A steered pair of rear wheels turns on a vertical kingpin in two tapered roller bearings. A cap is screwed down on the kingpin's top and also presses on the upper bearing's inner ring. This part lies between cap and pin and decides how far the cap can press, and so the bearings' play.

- The pin's top is 50 mm across, and the bearing ring sits right round it.
- Two M10 screws pass through at 14 mm either side of the centre. Two 12 mm dowels pass through at 14 mm on the crossing line and carry the steering torque.
- The nominal gap is 0.5 mm, but it varies from one machine to the next.
- The screws clamp with about 54 kN together.
- Grease and some damp reach it.
- 150 machines a year.

The gap depends on the bored housing, two bearings and the pin, so no single thickness suits every machine. I make a flat disc, laser-cut from stainless sheet in several thicknesses around 0.5 mm, and the fitter picks the one that leaves the bearings without play. Stainless won't rust and change the setting.

The disc is 48 mm across. That keeps it 1 mm inside the pin's edge, so it drops inside the bearing ring and can't get between ring and cap and spoil the adjustment. The screw holes are 11 mm. The dowel holes are 12.5 mm, loose enough that the dowels never load the thin sheet, since they pass their torque straight from cap to pin.

About 1,370 mm² of face remains. Under 54 kN that is 39 MPa, so the shim doesn't squash and the setting lasts.

CAD program (build123d, mm):

```python
"""Kingpin shim."""

from build123d import *

CLEAR = {3: 3.4, 4: 4.5, 5: 5.5, 6: 6.6, 8: 9, 10: 11, 12: 13.5, 16: 17.5, 20: 22}
KING_D = 50
KING_SHIM = 0.5
KING_DOWEL = (12, 30)
KING_SCREWS, KING_DOWELS = ((-14, 0), (14, 0)), ((0, -14), (0, 14))  # the screws clamp the cap on the shim that sets the bearings, the dowels carry the tiller's torque


def holes(diameter, *places, depth=2000):
    """Through holes along the Z of each place; with a depth, only so far to each side of it."""
    with Locations(*places):
        Cylinder(diameter / 2, 2 * depth, mode=Mode.SUBTRACT)


with BuildPart() as shim:
    Cylinder(KING_D / 2 - 1, KING_SHIM, align=(Align.CENTER, Align.CENTER, Align.MIN))
    holes(CLEAR[10], *KING_SCREWS)
    holes(KING_DOWEL[0] + 0.5, *KING_DOWELS)

result = shim.part
```
